- Job: keeps a long, low door pressed on its foam seal right out to the top corners.
- Door: 1,210 × 278 mm, of 1.5 mm sheet with 15 mm folded edges. It is hinged along the bottom and held by one lock at the middle of its length, near the top.
- Datum: the door's inner face and the middle of its length.
- Lock: its body is 21.4 mm wide and stands 12.5 mm in from the inner face, across this part's line. The door is cut out for it, 22 mm wide and 96 mm high.
- Seal: its inner edges are 583 mm either side of the middle. It is squeezed by 2.6 mm and is expected to push back with 0.2 N per mm.
- Free depth behind the door: 60 mm.
- Damp air; 120 a year.

The lock pulls only at the middle, so each half of the top edge acts as an arm about 570 mm long. By its 15 mm fold alone, the door would spring out some 15 mm at the corners, and the seal would open.

A folded angle, 35 mm deep with a 20 mm flange, makes a deep section together with the door sheet, about 32,000 mm⁴. Under the top seal, the corner then moves 0.2 × 570⁴ / (8 × 210,000 × 32,000) = 0.4 mm. The side seals add about 25 N at the corner, and so 25 × 570³ / (3 × 210,000 × 32,000) = 0.2 mm.

At the lock the bending is greatest, 47,000 N mm, but the notch leaves only 19 mm of web, and the door is cut out too. If that strip of about 2,000 mm⁴ bent alone, the corner would move another 47,000 × 13 / (210,000 × 2,000) × 570 = 0.8 mm: some 1.5 mm in all, still within the squeeze of 2.6 mm. But alone it would yield, at 47,000 × 14 / 2,000 = 330 MPa. With the door sheet above and below the cut-out as the other flange, 30 mm away, the pull in its 57 mm² is only 47,000 / 30 / 57 = 27 MPa. So a stitch weld must lie close to each side of the notch. The foam's force is an assumption to be tested.

DC01 sheet of 1.52 mm matches the door, so stitch welds don't burn through. The length of 1,140 mm stays 13 mm clear of the seal at each end. A notch 26 mm wide and 16 mm deep passes over the lock body. The part is laser cut with its notch, then folded once.

CAD program (build123d, mm):

```python
"""Door stiffener. Carries the lock's pull to the door's top corners; it is notched over the lock. Drawn upside down: on the door, the flange points down."""

from build123d import *

PANEL_T = 1.52
DOOR_BEND_R = 1.5
STIFFENER_DEEP, STIFFENER_FLANGE = 35, 20  # keep the door flat on its seal
DOOR_STIFFENER_L = 1140
DOOR_STIFFENER_NOTCH = (26, 16)


def stiffener(length):
    """The web lies on z = 0, and is stitch welded to the sheet along y = 0."""
    deep, flange = STIFFENER_DEEP, STIFFENER_FLANGE
    with BuildPart() as angle:
        with BuildSketch(Plane.YZ) as section:
            Polygon((0, 0), (deep, 0), (deep, flange), (deep - PANEL_T, flange), (deep - PANEL_T, PANEL_T), (0, PANEL_T), align=None)
            fillet(section.vertices().group_by(Axis.Y)[1].sort_by(Axis.X)[-1], DOOR_BEND_R)
            fillet(section.vertices().group_by(Axis.Y)[0].sort_by(Axis.X)[-1], DOOR_BEND_R + PANEL_T)
        extrude(amount=length / 2, both=True)
    return angle.part


width, deep = DOOR_STIFFENER_NOTCH
with BuildPart() as angle:
    add(stiffener(DOOR_STIFFENER_L))
    with BuildSketch():
        RectangleRounded(width, 2 * deep, 3)
    extrude(amount=PANEL_T, mode=Mode.SUBTRACT)

result = angle.part
```
